Under a centrifuge's 3 mm base plate sits an anchor for the rod that holds the machine on its cart. The plate has two 6.6 mm holes, 36 mm apart crosswise, for M6 × 12 screws from above. Midway between them and 18 mm below the plate's underside, the rod comes in from the front: an M10 thread 18 mm long, whose first 3 mm behind the 16 mm shoulder are run-out. The shoulder stands 15 mm in front of the line through the two holes. The cart's tray lies 34 mm below the plate and must not be touched. When the cart hits a doorstep, the rod pushes or pulls with up to 820 N. 200 blocks are needed a year.

The rod acts 18 mm below the plate, so it tries to tip the block: 820 × 18 = 14.8 N m. With the screws in the middle of a block 30 mm deep, the lever to its edge is 15 mm, and each screw takes about 490 N. That is little for M6, even in aluminium, where the 9 mm that remain of the screw are one and a half diameters of thread.

A height of 28 mm leaves 5 mm of metal under the M10 hole and 6 mm of air above the tray. At 56 mm width, each M6 hole has 10 mm from its centre to the end. The M6 threads are 12 mm deep and pass beside the M10 hole.

The M10 thread goes through to the back. Its first 4 mm are opened to 11 mm, so the run-out disappears and the rod's shoulder seats on the face. Flat bar of 30 × 28 mm is not a stock size, so the block is a sawn length of 30 mm square 6061 bar. One face is milled down to leave 28 mm; then it is drilled and tapped in a jig.

The model, in CadQuery:

```python
"""Clamp block. Its origin is the middle of its underside; the base plate lies on its top, at z = 28, and the rod comes in from -y."""

import cadquery as cq

SIDES = (-1, 1)
PITCH = {2: 0.4, 3: 0.5, 4: 0.7, 5: 0.8, 6: 1, 8: 1.25, 10: 1.5, 12: 1.75, 20: 2.5}  # metric coarse
CLEAR = {2: 2.4, 3: 3.4, 4: 4.5, 5: 5.5, 6: 6.6, 8: 9, 10: 11, 20: 22}  # clearance holes
TROUGH_Z = 156
CLAMP_Z = 172
CLAMP_BLOCK, CLAMP_TAP, CLAMP_RELIEF = (56, 30, 28), 12, 4
FOOT_H = 34
BASE_Z = TROUGH_Z + FOOT_H

ROD_Z = CLAMP_Z - (BASE_Z - CLAMP_BLOCK[2])  # rod axis above the block's underside

piece = cq.Workplane("XY").box(*CLAMP_BLOCK, centered=(True, True, False))

# Rod hole, relieved at the front
piece = (
    piece.copyWorkplane(cq.Workplane("XZ", origin=(0, -CLAMP_BLOCK[1] / 2, 0)))
    .pushPoints([(0, ROD_Z)])
    .cboreHole(10, CLEAR[10], CLAMP_RELIEF)
)

# Tapped blind holes, drilled three pitches deeper
piece = (
    piece.copyWorkplane(cq.Workplane("XY", origin=(0, 0, CLAMP_BLOCK[2])))
    .pushPoints([(s * 18, 0) for s in SIDES])
    .cboreHole(6 - PITCH[6], 6, CLAMP_TAP, depth=CLAMP_TAP + 3 * PITCH[6])
)

result = piece
```
